A robot's upper arm is a welded aluminium tube that must come off its shoulder housing for repair. This piece forms the tube's lower end. Heights count from the housing's face.

1. Housing: cast aluminium, with a Ø141 recess 4.5 mm deep and twelve M6 threads, 12 mm deep, on Ø153, the first at 15°.
2. Tube: 6061, Ø130 × 6 mm, starting at 78 mm; butt welded all round, from outside only.
3. A rubber collar hides the joint. It grips a Ø168 rim at the face and a Ø138 neck up to 30 mm.
4. Wires with 19 mm plugs pass through.
5. Bending peaks at 1,534 N m, and each pick changes it by about 330 N m.
6. The face is the datum for machining the welded arm.
7. 800 a year.

The tube is 6061, so the flange is too, for a sound weld. It is round throughout and is turned from thick tube, which saves boring out a solid bar.

The rim is 10 mm thick, and M6 × 20 screws reach 10 mm into the casting. Twelve at 11 kN keep the face shut up to about 4,700 N m of bending, three times the peak. A pilot of Ø140.96, 4 mm long, centres it. The Ø138 neck leaves 2.5 mm beside the screw heads.

Above the collar the neck tapers to the tube's Ø130, so no step concentrates stress at the weld. That weld starts 65 mm beyond the rim, which keeps its heat away from the datum face. A spigot of Ø117.5, 12 mm long, enters the tube and backs the weld, so it can be fused through the full wall from outside. That also takes a V groove, as TIG welding from one side doesn't reliably reach the root of a square joint in 6 mm aluminium. So the edge at 78 mm has a 35° bevel, which leaves 1.5 mm of the wall standing at the root and runs 3.2 mm down the neck. The tube's designer is asked for the same bevel on the tube's end, its length unchanged. The bore is Ø110.

CAD program (CadQuery, mm):

```python
"""Upper arm flange."""

import math
import cadquery as cq

CLEARANCE = 6.6  # ISO 273 medium hole for M6

SLIP = 0.02  # radial play of a pilot
tube, wall = 130, 6
flange_diameter, thick = 168, 10
hub, height = 138, 78
pilot, collar_height = 141, 30
screw_count, screw_circle, screw_start = 12, 153, 15
PILOT_DEPTH = 4  # of a tube flange in its casting
WELD_SPIGOT, WELD_PLAY = 12, 0.25  # backs the butt weld inside a tube
WELD_BEVEL, WELD_ROOT = 35, 1.5  # half the weld's V groove: its angle, and the wall left standing at the root; the tube's end needs the same

bore = tube / 2 - wall - 4
pilot_radius = pilot / 2 - SLIP
rim = flange_diameter / 2
root, bevel = tube / 2 - wall + WELD_ROOT, (wall - WELD_ROOT) * math.tan(math.radians(WELD_BEVEL))

# The spigot enters a tube and backs a butt weld that is fused through the whole wall and into the spigot.
# At the shoulder a pick changes its stress by 10 MPa at most, against the 25 MPa fatigue class of a backed weld.
spigot = tube / 2 - wall - WELD_PLAY
top = height + WELD_SPIGOT

# (r, z) corners, with the chamfers drawn in
outline = [
    (bore, -PILOT_DEPTH + 1),
    (bore + 1, -PILOT_DEPTH),
    (pilot_radius - 0.6, -PILOT_DEPTH),
    (pilot_radius, -PILOT_DEPTH + 0.6),
    (pilot_radius, 0),
    (rim - 0.5, 0),
    (rim, 0.5),
    (rim, thick - 0.5),
    (rim - 0.5, thick),
    (hub / 2, thick),
    (hub / 2, collar_height),
    (tube / 2, height - bevel),
    (root, height),
    (spigot, height),
    (spigot, top - 1),
    (spigot - 1, top),
    (bore + 1, top),
    (bore, top - 1),
]

flange = cq.Workplane("XZ").polyline(outline).close().revolve(360, (0, 0, 0), (0, 1, 0))

flange = (
    flange.copyWorkplane(cq.Workplane("XY", origin=(0, 0, thick)))
    .polarArray(screw_circle / 2, screw_start, 360, screw_count)
    .hole(CLEARANCE, thick)
)

result = flange
```
